Three power leads hang down a wind turbine's hollow yaw shaft, and this part holds them just below their solder joints. Its datum is a shoulder in the shaft: the bore is 26 mm above it and 23.5 mm for 2 mm below, where it flares out. Space ends 22.5 mm up, at a plastic carrier. From there three copper tags, 6 mm wide and 1.5 mm thick, reach down to 12 mm above the shoulder, spaced 120° apart with their outer faces 9.5 mm from the axis. A lead is soldered inside each; the leads are 6.1 mm across and run 5.9 mm from the axis. The part carries their weight, about 5 N, and must keep the bare joints off the metal bore and each other at 12 V. Damp air comes up the mast. It goes on over finished joints. 3,000 a year.

Grip and insulation in one soft piece call for rubber, and EPDM takes the damp. It is compression moulded, with pins in the upper half of the mould for the cells.

The body is 25.8 mm across and 22.4 mm high, which fills the space above the shoulder. A 23.3 mm nose, 3 mm long, lines the narrower bore, so the leads don't rub on its edge. The part rests on the shoulder and is bedded in sealant.

Each lead passes a 5.5 mm hole, 0.6 mm tighter than itself, over 10 mm of length. From 8 mm up, the holes open into cells of 9.4 mm, centred 6.6 mm from the axis so that tag and lead both fit. The cell floor is 4 mm below the tags. Rubber of 1.6 mm stands between a joint and the shaft, and 2 mm between neighbouring cells.

CAD program (OpenSCAD, mm):

```openscad
// Lead grommet.

$fn = 96;

LEAD_BORE = 26; // takes the ring carrier
LEAD_WAY = 23.5; // under the grommet
GROMMET_LENGTH = 22.4; // up to the ring carrier
GROMMET_GRIP = 8;
GROMMET_CELL = [9.4, 6.6]; // shuts in one solder joint: diameter, from the axis
GROMMET_CORNER = 1;
GROMMET_NOSE = 3; // lines the way
GROMMET_HOLE = 5.5; // grips a 10 mm2 lead of 6.1
RING_Z = [-19, -32, -45]; // plus, minus, earth
SPIGOT_PLAY = 0.1;
TAG_T = 1.5;
TAG_R = 9.5; // outside of its leg
LEAD_CORE = 4.2;
LEAD_R = TAG_R - TAG_T - LEAD_CORE / 2; // each lead is lap soldered along the inside of its tag

eps = 0.01;

outside = LEAD_BORE / 2 - SPIGOT_PLAY;
nose = LEAD_WAY / 2 - SPIGOT_PLAY;

module body() {
    rotate_extrude()
        polygon(concat(
            [[0, -GROMMET_NOSE], [nose, -GROMMET_NOSE], [nose, 0]],
            [for (i = [0 : 24])
                let (a = -90 + i * 90 / 24)
                [outside - GROMMET_CORNER + GROMMET_CORNER * cos(a),
                 GROMMET_CORNER + GROMMET_CORNER * sin(a)]],
            [[outside, GROMMET_LENGTH], [0, GROMMET_LENGTH]]
        ));
}

// A lead's hole, chamfered where the lead enters
module lead_hole() {
    translate([0, 0, -GROMMET_NOSE - eps]) {
        cylinder(r = GROMMET_HOLE / 2, h = GROMMET_NOSE + GROMMET_GRIP + 1);
        cylinder(
            r1 = GROMMET_HOLE / 2 + GROMMET_CORNER + eps,
            r2 = GROMMET_HOLE / 2 - eps,
            h = GROMMET_CORNER + 2 * eps
        );
    }
}

module cell() {
    translate([0, 0, GROMMET_GRIP])
        cylinder(d = GROMMET_CELL[0], h = GROMMET_LENGTH);
}

// It is bedded in sealant on the shoulder in the yaw shaft. It takes the weight of the leads, and its cells keep their joints off the bore and each other
module grommet() {
    difference() {
        body();
        for (i = [0 : len(RING_Z) - 1])
            rotate([0, 0, i * 360 / len(RING_Z)]) {
                translate([LEAD_R, 0, 0]) lead_hole();
                translate([GROMMET_CELL[1], 0, 0]) cell();
            }
    }
}

grommet();
```
